In each phase of a 12 kV, 630 A indoor panel, this conductor joins the breaker's lower fixed pin to a current transformer. Measured from the pin's axis and from the brass seat behind the pin, it is clamped between pin and seat by an M12 screw on the axis and leaves downward through a resin slot, 63 wide and 13 deep in front of the seat, that ends 85 below the axis; the transformer's terminal faces down, 100 below the axis, with M12 threads 98 and 138 behind the seat. It must carry 25 kA for 4 s and a 63 kA peak, at which phases 210 apart push each other with 3.3 kN/m, and 1500 are needed a year.

The two joints face at right angles, so a flat copper bar with one bend reaches both and adds no joint of its own. It is bent from 60 × 10 ETP copper and drilled. That section passes the slot with 1.5 to spare at each side and 3 in front.

At 630 A its 600 mm² carry 1.05 A/mm². At 25 kA it is 41.7 A/mm², and 4 s heat it by (41.7×10⁶)² × 2.1×10⁻⁸ × 4 / 3.45×10⁶ ≈ 42 K. The peak pushes it along its 60 mm width, where it is stiff: about 1 kN × 300 / 8 over 6000 mm³ gives 6 MPa.

The inside radius is 15, one and a half thicknesses. The 13.5 holes lie 20 from the ends, with a second one 40 further along the terminal. The copper is left bare.

The model, in OpenSCAD:

```openscad
// CT link bar, drawn where it sits in the panel: x = 0 is the phase's middle, y runs rearward, z up from the floor.
// The pin's axis lies at z = 1120, and the brass seat behind the pin at y = 877.

$fn = 96;
eps = 0.01;

CLEAR_M12 = 13.5;
BUS_FLOOR_Z = 1258;
LOWER_Z = 1120;
PIN_LENGTH = 82;
PIN_TIP_Y = 785;
BAR_W = 60;
BAR_T = 10;
BAR_HOLES = [20, 60];
BAR_Y = PIN_TIP_Y + PIN_LENGTH;
BAR_BEND = 1.5;  // inside radius, in thicknesses
CT_Y = 1075;
CT_SIZE = [150, 280, 220];
CT_PAD_Z = BUS_FLOOR_Z - CT_SIZE[2] - 18;  // face of the primary terminals
CT_PAD_HOLES = [60, 100];

under = CT_PAD_Z - BAR_T;
bar_top = LOWER_Z + BAR_HOLES[0];
bar_end = CT_Y - CT_PAD_HOLES[0] + BAR_HOLES[0];

function arc(centre, r, from, to, steps = $fn / 4) =
    [for (i = [0 : steps])
        let (a = from + (to - from) * i / steps)
        centre + r * [cos(a), sin(a)]];

// An upright leg and a level one, drawn in (y, z), with a concentric bend between them.
module bent_bar() {
    inside = BAR_BEND * BAR_T;
    outside = inside + BAR_T;
    centre = [BAR_Y + outside, under + outside];

    rotate([90, 0, 90])
        linear_extrude(BAR_W, center = true)
            polygon(concat(
                [[BAR_Y, bar_top]],
                arc(centre, outside, 180, 270),
                [[bar_end, under], [bar_end, CT_PAD_Z]],
                arc(centre, inside, 270, 180),
                [[BAR_Y + BAR_T, bar_top]]
            ));
}

difference() {
    bent_bar();

    translate([0, BAR_Y - eps, LOWER_Z])
        rotate([-90, 0, 0])
            cylinder(d = CLEAR_M12, h = BAR_T + 2 * eps);

    for (y = CT_PAD_HOLES)
        translate([0, CT_Y - y, under - eps])
            cylinder(d = CLEAR_M12, h = BAR_T + 2 * eps);
}
```
